A robotic index finger ends in this part. It touches the object, and both the closing tendon and the opening cord are anchored in it. The datum is the end joint's pin, with z toward the fingertip and y toward the palm side.

The pin is 2 mm thick and 12 mm long. Its knurled end is pressed into this part's fork, and it turns freely in the second bone's tongue, 5.6 wide and 4.9 in radius. The tip bends 90° toward the palm. To keep the hand's proportions, it should end 25 to 31 mm from the pin.

The 0.5 mm tendon passes the pin at y 2.9 and ends in a knot behind a 3 mm bead; it can pull 90 N at a stall. The 1.5 mm elastic cord passes at y -2.6 and ends in a crimped sleeve, 2.5 mm thick and long. Teachers must be able to change the tendon without taking the joint apart. The pad carries 2 N. We build fifty a year.

Two anchors have to fit in a slim fingertip, one above the other. A pocket 4.8 × 3.4 mm, open to the palm side, takes the sleeve first at y -1.5 and then the bead at y 2. Their centres are 3.5 mm apart, and their radii add up to 2.75, so they do not touch. Each is pulled against the pocket's round end. With the pocket open, a new tendon goes in while the joint stays pinned.

The pocket leaves 3.4 mm of plastic to the end of the tip, which lies 28 mm from the pin.

The fork is 14 mm wide with a 6.1 mm slot, which gives 0.25 mm play a side. Recesses 12 mm apart set the pin's depth. The tendon enters round a lip of 3.25 mm radius, so its centre line bends at 3.5 mm.

The part is printed in PETG on its back, so the pocket faces up and the layers run along the finger. Its pin bores are then reamed in a jig.

CAD program (build123d, mm):

```python
"""Index tip."""

import math
from collections import namedtuple
from build123d import *

Joint = namedtuple("Joint", "radius tongue arm depth pin cord cam")
KNUCKLE = Joint(9, 9.4, 7, 6.7, 18, 3.8, (1.2, 2.4))
MIDDLE_JOINT = Joint(6.5, 7, 3.9, 5.6, 14, 2.8, (0.8, 2.2))
END_JOINT = Joint(5.2, 5.6, 2.9, 4.8, 12, 2.6, (0.4, 1.8))
THUMB_KNUCKLE = KNUCKLE._replace(radius=8, arm=5.4, cord=MIDDLE_JOINT.cord, cam=MIDDLE_JOINT.cam)
BEND = 90  # range of each joint; about 3 degrees further the fork's floor meets the tongue
FORK_BORE = 2
TONGUE_BORE = 2.1
PIN_RECESS = 3.6  # on both lobes; the press closes on their floors, which are a pin's length apart
SIDE_PLAY, ROLL_PLAY, SHOULDER_PLAY = 0.25, 0.3, 0.5
CHANNEL_D, BORE_D, GROOVE_W = 1.6, 1.8, 2  # tendon's channel in a bone; the cord's round way; the slit in a tongue
LIP_R, LIP_WALL = 3.5, 2.2  # the tendon leaves each channel round this radius, so far under the bone's face
CLAMP_L = 6
CLAMP_PILOT = 1.6
CLAMP_BOSS = 3.8
CLAMP_ROOM = 4.2
CLAMP_SEAT, CLAMP_DRILLED = 4.9, 0.5  # the pilot hole's mouth and end, before and past the cord's axis
SLEEVE_D = 2.5
KNOT_BACK, KNOT_ARM, SLEEVE_ARM = 6.5, 2, 1.5  # fingertip to the centre of the pocket's round end nearer the pin, and the offsets of tendon and cord there
POCKET_L, POCKET_W, POCKET_FLOOR = 4.8, 3.4, -SLEEVE_ARM - SLEEVE_D / 2
BAND_H, BAND_PROUD = 1.4, 0.5  # the tie round each bone is printed with it
TENDON_D, CORD_D = 0.5, 1.5
Bone = namedtuple("Bone", "length fork waist head band")
BONES = {
    "index": (Bone(50, 22, 12.4, 14, 30), Bone(23, 17, 11.2, 11.4, 13), Bone(28, 14, 8.4, 8.8, 15)),
    "middle": (Bone(55, 25, 12.8, 14.6, 32), Bone(27, 18, 11, 11.4, 16), Bone(29, 14, 9, 9.2, 17)),
    "ring": (Bone(51, 23, 12.4, 13.6, 31), Bone(24, 18, 10, 10.6, 15), Bone(25, 14.5, 8.4, 9.2, 14)),
    "little": (Bone(41, 20, 10.2, 11.4, 26), Bone(20, 15, 10.2, 10.4, 12), Bone(19, 12.5, 8.2, 8.6, 8)),
    "thumb": (Bone(25, 19, 13, 13, 14), Bone(31, 15.5, 9.6, 9, 19)),
}
FINGER_JOINTS = (KNUCKLE, MIDDLE_JOINT, END_JOINT)
DIGITS = list(BONES)
FINGERS = DIGITS[:4]
JOINTS = {**dict.fromkeys(FINGERS, FINGER_JOINTS), "thumb": (THUMB_KNUCKLE, MIDDLE_JOINT)}
LEAD_IN = 0.4


def facing(at, way):
    """A place whose Z points along way."""
    return Plane(at, z_dir=way).location


def across(y):
    """A sketch plane at y, in the part's x and z; it extrudes toward -y."""
    return Plane.XZ.offset(-y)


def rod(a, b, d, past=0):
    way = (Vector(b) - Vector(a)).normalized()
    return Solid.make_cylinder(d / 2, (Vector(b) - Vector(a)).length + 2 * past, Plane(Vector(a) - way * past, z_dir=way))


def bore(at, way, d, depth, lead=LEAD_IN):
    """A hole from at along way, with a lead-in at its mouth."""
    wall = [(0, 0, -0.2), (d / 2 + lead + 0.2, 0, -0.2), (d / 2, 0, lead), (d / 2, 0, depth), (0, 0, depth)]
    return Solid.revolve(Face(Wire.make_polygon(wall)), 360, Axis.Z).moved(facing(at, way))


def cut(*tools):
    add(list(tools), mode=Mode.SUBTRACT)


def row_at(rows, z):
    """The row at z, on curves that pass through the given rows and never overshoot them."""
    rates = [[(v - u) / (b[0] - a[0]) for u, v in zip(a, b)] for a, b in zip(rows, rows[1:])]
    slopes = [rates[0], *([2 * p * q / (p + q) if p * q > 0 else 0 for p, q in zip(a, b)] for a, b in zip(rates, rates[1:])), rates[-1]]
    k = max(i for i in range(len(rows) - 1) if i == 0 or rows[i][0] <= z)
    h = rows[k + 1][0] - rows[k][0]
    t = (z - rows[k][0]) / h
    return [(1 + 2 * t) * (1 - t) ** 2 * a + t * (1 - t) ** 2 * h * p + t * t * (3 - 2 * t) * b + t * t * (t - 1) * h * q
            for a, b, p, q in zip(rows[k], rows[k + 1], slopes[k], slopes[k + 1])]


def outline(z, left, right, back, front, fullness, valley, grow=0, count=28):
    """A rounded section at z. fullness: 2 an ellipse, 6 nearly square; valley sinks the middle of its back, which leaves two lobes."""
    points = []
    for k in range(count):
        turn = math.pi / 4 + 2 * math.pi * k / count
        u, v = math.cos(turn), math.sin(turn)
        r = (abs(u) ** fullness + abs(v) ** fullness) ** (-1 / fullness)
        sunk = 1 - (v < 0) * valley * math.exp(-(r * u / 0.42) ** 4)
        points.append(Vector((left + right) / 2 + r * u * ((right - left) / 2 + grow), (back + front) / 2 + r * v * (sunk * (front - back) / 2 + grow), z))
    return Wire([Edge.make_spline(points, periodic=True, parameters=list(range(count + 1)))])


def lofted(rows, count=22):
    """A smooth solid along Z through the rows; its sections stand closer toward the ends."""
    first, last = rows[0][0], rows[-1][0]
    shares = [0.25 * k / count + 0.75 * (1 - math.cos(math.pi * k / count)) / 2 for k in range(count + 1)]
    return Solid.make_loft([outline(*row_at(rows, first + (last - first) * s)) for s in shares])


def band(rows, z):
    return Solid.extrude(Face(outline(z - BAND_H / 2, *row_at(rows, z)[1:], grow=BAND_PROUD)), Vector(0, 0, BAND_H))


def band_knot(rows, z):
    return Solid.make_box(2.6, 1.6, 2.2).moved(Pos(-1.3, row_at(rows, z)[4] - 0.5, z - 1.1))


def tongue(joint, z, shank, edge):
    """The head of a joint at height z. Its beak on the back meets the floor of the next fork when the digit is straight."""
    r = joint.radius - ROLL_PLAY
    with BuildPart() as head:
        with BuildSketch(Plane.YZ.shift_origin((0, 0, z))):
            with BuildLine():
                Polyline((-r, joint.radius - r / 2), (-r, -shank), (r, -shank), (r, 0))
                CenterArc((0, 0), r, 0, 75)
                Line((r * math.cos(math.radians(75)), r * math.sin(math.radians(75))), (-r / 2, joint.radius))
                CenterArc((-r / 2, joint.radius - r / 2), r / 2, 90, 90)
            make_face()
        extrude(amount=joint.tongue / 2, both=True)
        sides = head.faces().filter_by(Axis.X).edges()
        fillet([e for e in sides if e.center().Z > z - shank + 0.1], edge)
    return head.part


def groove(joint, z):
    """The slit round a tongue's hub. The hub is a cam: as the joint bends, the cord's arm grows with the tendon's."""
    back, palm_side = CORD_D / 2 - joint.cord, joint.arm - TENDON_D / 2
    with BuildPart() as slit:
        with BuildSketch(Plane.YZ.shift_origin((0, 0, z))):
            Rectangle(3 * joint.radius, 2 * (joint.radius + ROLL_PLAY))
            with Locations(joint.cam):
                Circle(joint.cam[0] - back, mode=Mode.SUBTRACT)
            with Locations((back, joint.cam[1])):
                Rectangle(palm_side - back, 2 * joint.radius, align=(Align.MIN, Align.MAX), mode=Mode.SUBTRACT)
        extrude(amount=GROOVE_W / 2, both=True)
    return slit.part


def tongue_bore(joint, z):
    return [bore((s * joint.tongue / 2, 0, z), (-s, 0, 0), TONGUE_BORE, joint.tongue / 2 + 0.1, 0.3) for s in (1, -1)]


def lip(joint, way):
    """y and z, from the pin, at which the tendon meets the round lip beyond the joint (way 1) or before it (-1)."""
    return joint.arm, way * (joint.radius + (way < 0) * ROLL_PLAY + LIP_R * math.sin(math.radians(BEND / 2)))


def channel(digit, k):
    """y and z at the two ends of the tendon's straight run in a bone."""
    length, joints = BONES[digit][k].length, JOINTS[digit]
    if k + 1 < len(joints):
        arm, z = lip(joints[k + 1], -1)
        return lip(joints[k], 1), (arm, length + z)
    return lip(joints[k], 1), (KNOT_ARM, length - KNOT_BACK)


def line_at(run, z):
    (y0, z0), (y1, z1) = run
    return y0 + (y1 - y0) * (z - z0) / (z1 - z0)


def roof(run):
    """What the tendon bears on: straight over its run, and round at both ends."""
    first, last = (Vector(y + LIP_R, z) for y, z in run)
    with BuildSketch() as section:
        SlotCenterPoint((first + last) / 2, last, 2 * LIP_R - TENDON_D)
    return section.sketch


def tendon_channel(run, start, end):
    """The channel under a roof, between two heights. Under a lip its floor rises to the next hub, so that a line threads through."""
    arm, under_lip = run[1]
    floor = [(line_at(run, z) + TENDON_D / 2 - CHANNEL_D, z) for z in (start, under_lip)]
    if end > under_lip + 1:
        floor.append((arm - TENDON_D / 2, end))
    with BuildPart() as way:
        with BuildSketch(Plane.YZ):
            Polygon((run[0][0] + LIP_R, start), (arm + LIP_R, end), *reversed(floor), align=None)
            add(roof(run), mode=Mode.SUBTRACT)
        extrude(amount=CHANNEL_D / 2, both=True)
    return way.part


def cord_channel(digit, k):
    length, joints = BONES[digit][k].length, JOINTS[digit]
    start = (0, -joints[k].cord, joints[k].radius)
    if k + 1 < len(joints):
        return start, (0, -joints[k + 1].cord, length - joints[k + 1].radius - ROLL_PLAY)
    return start, (0, -SLEEVE_ARM, length - KNOT_BACK)


def bone_clamp(digit, k):
    """The seat of the cord's screw in a bone. A clamp there gives each joint its own length of cord."""
    z = BONES[digit][k].band
    return Vector(CLAMP_SEAT, line_at([p[1:] for p in cord_channel(digit, k)], z), z)


def clamp_boss(seat):
    return rod(seat, (0, seat.Y, seat.Z), CLAMP_BOSS)


def clamp_hole(seat):
    """Room for the head, and the pilot hole. That ends at the far wall of the cord's bore, which is the clamp's anvil."""
    pilot, room, drilled = CLAMP_PILOT / 2, CLAMP_ROOM / 2, CLAMP_SEAT + CLAMP_DRILLED
    wall = [(0, -CLAMP_L), (room, -CLAMP_L), (room, 0), (pilot + 0.3, 0), (pilot, 0.3), (pilot, drilled), (0, drilled + 0.6 * pilot)]
    return Solid.revolve(Face(Wire.make_polygon([(r, 0, z) for r, z in wall])), 360, Axis.Z).moved(facing(seat, (-seat.X, 0, 0)))


def bone_rows(digit, k):
    size, joint, run = BONES[digit][k], JOINTS[digit][k], channel(digit, k)
    r, lobe = joint.radius, (size.fork - joint.tongue) / 2
    # z, width, depth of the back and of the palm side, fullness, depth of the back between its lobes
    rows = [(-r * math.sin(a), size.fork - lobe * 1.1 * (1 - math.cos(a)) ** 1.3, r * math.cos(a), r * math.cos(a), 3.2, joint.depth * math.cos(a))
            for a in map(math.radians, (78, 62, 42, 20, 0))]
    rows.append((0.23 * size.length, size.waist + 0.55 * (size.fork - size.waist), joint.depth + 0.6 * (r - joint.depth), joint.arm + LIP_WALL, 3.2, joint.depth))
    if k + 1 < len(BONES[digit]):
        ahead, waist, back = JOINTS[digit][k + 1].radius, 0.48 * size.length, joint.depth - 0.5
        rows += [(waist, size.waist, back, line_at(run, waist) + LIP_WALL, 3, back), (size.length - ahead - SHOULDER_PLAY, size.head, ahead + 0.1, ahead + 0.1, 3.6, ahead + 0.1)]
    else:
        pad, waist, blunt = joint.depth - 0.8, 0.5 * size.length, 0.85 if digit == "index" else 0.4
        rows.append((waist, size.waist, pad + 0.1, line_at(run, waist) + LIP_WALL, 3, pad + 0.1))
        rows += [(size.length - short, size.head * wide, pad * deep, pad * deep, 3, pad * deep) for short, wide, deep in ((4.5, 1, 1), (1.6, 0.85 + 0.15 * blunt, 0.8), (0, blunt, 0.35))]
    return [(z, -w / 2, w / 2, -back, front, n, 2 * (back - sunk) / (back + front)) for z, w, back, front, n, sunk in rows]


digit = "index"
k = 2

size, joint, rows = BONES[digit][k], JOINTS[digit][k], bone_rows(digit, k)
r, half, end = joint.radius, joint.tongue / 2 + SIDE_PLAY, cord_channel(digit, k)[1][2]
with BuildPart() as part:
    add(lofted(rows))
    add(band(rows, size.band))
    add(band_knot(rows, size.band))
    with BuildSketch(Plane.XZ):  # the fork's slot, flared at its mouth
        Polygon((half, r), (-half, r), (-half, -0.6 * r), (-half - 0.15 * r, -r), (half + 0.15 * r, -r), (half, -0.6 * r), align=None)
    extrude(amount=2 * r, both=True, mode=Mode.SUBTRACT)
    cut(*(rod((s * joint.pin / 2, 0, 0), (s * size.fork, 0, 0), PIN_RECESS) for s in (1, -1)))
    cut(*(bore((s * joint.pin / 2, 0, 0), (-s, 0, 0), FORK_BORE, joint.pin / 2 - 1, 0.3) for s in (1, -1)))
    if k + 1 < len(BONES[digit]):
        ahead = JOINTS[digit][k + 1]
        add(tongue(ahead, size.length, ahead.radius + 1, 0.8))
        cut(groove(ahead, size.length))
        for hole in tongue_bore(ahead, size.length):
            cut(hole)
        add(clamp_boss(bone_clamp(digit, k)))
        cut(clamp_hole(bone_clamp(digit, k)))
    else:  # pocket for the cord's sleeve and the tendon's bead and knot, open to the palm side
        with BuildSketch(across(r)), Locations((0, end + (POCKET_L - POCKET_W) / 2)):
            SlotOverall(POCKET_L, POCKET_W, rotation=90)
        extrude(amount=r - POCKET_FLOOR, mode=Mode.SUBTRACT)
    cut(rod(*cord_channel(digit, k), BORE_D, 0.4))
    cut(tendon_channel(channel(digit, k), r - 0.1, end + 0.1))

result = part.part
```
